When the contacts of a vacuum interrupter part, the arc throws off metal vapour, and this shield must keep it from coating the inside of the ceramic ring that insulates the two ends. The ring's upper end face is the datum: its bore is 23 mm with a 0.3 mm chamfer, a cap of 27 mm bore stands on the same face, the contacts part 6.5 to 8.5 mm above it, and a bellows at the moving contact's potential is joined to the ring 14 mm below it. A 12 mm stem, also at that potential, slides 2 mm through the middle; the shield is at the cap's potential, the open contact gap is 2 mm, no outside load acts, and 15,000 shields a year are needed, three per contactor.

**Form.** The shield is a thin cup with an outward rim, hung in the ceramic's bore. Vapour from above lands on copper, and can reach the ceramic only by going round the cup's lower end.

**Material and process.** Oxygen-free copper suits the vacuum and the brazing. With no load to carry, 0.5 mm sheet is enough. A blank of equal area is about 37 mm across, nearly twice the 19.5 mm mean wall diameter, so it is drawn in two steps and then pierced.

**Sizes.**
- The rim is 26.8 mm across. The cap centres it with 0.1 mm all round, and it overlaps the ceramic by 1.6 mm for the braze.
- The wall is 20 mm outside and stands 1.5 mm clear of the ceramic.
- It reaches 10 mm down. That leaves 4 mm to the bellows, twice the contact gap.
- The lower end turns inward to a 16 mm hole. This narrows the way out for vapour from 3.5 to 2 mm round the stem, nominally the same as the open gap.

The model, in OpenSCAD:

```openscad
// Vapour shield.

$fn = 96;

shield_d = 20;
shield_rim = 26.8;
shield_hole = 16;
shield_t = 0.5;
shield_h = 10;

rim = shield_rim;
bore = shield_hole;

r = shield_d / 2;
t = shield_t;
h = shield_h;

// Bend centres, each shared by the inner and outer skin
lower_bend = [r - 3 * t, -h + 3 * t];
upper_bend = [r + 3 * t, -3 * t];

function arc(centre, radius, from, to, steps = $fn / 4) =
    [for (i = [0:steps])
        let (a = from + (to - from) * i / steps)
        centre + radius * [cos(a), sin(a)]];

module wall() {
    polygon(concat(
        [[bore / 2, -h]],
        arc(lower_bend, 3 * t, -90, 0),
        arc(upper_bend, 3 * t, 180, 90),
        [[rim / 2, 0], [rim / 2, t]],
        arc(upper_bend, 4 * t, 90, 180),
        arc(lower_bend, 2 * t, 0, -90),
        [[bore / 2, t - h]]
    ));
}

rotate_extrude() wall();
```
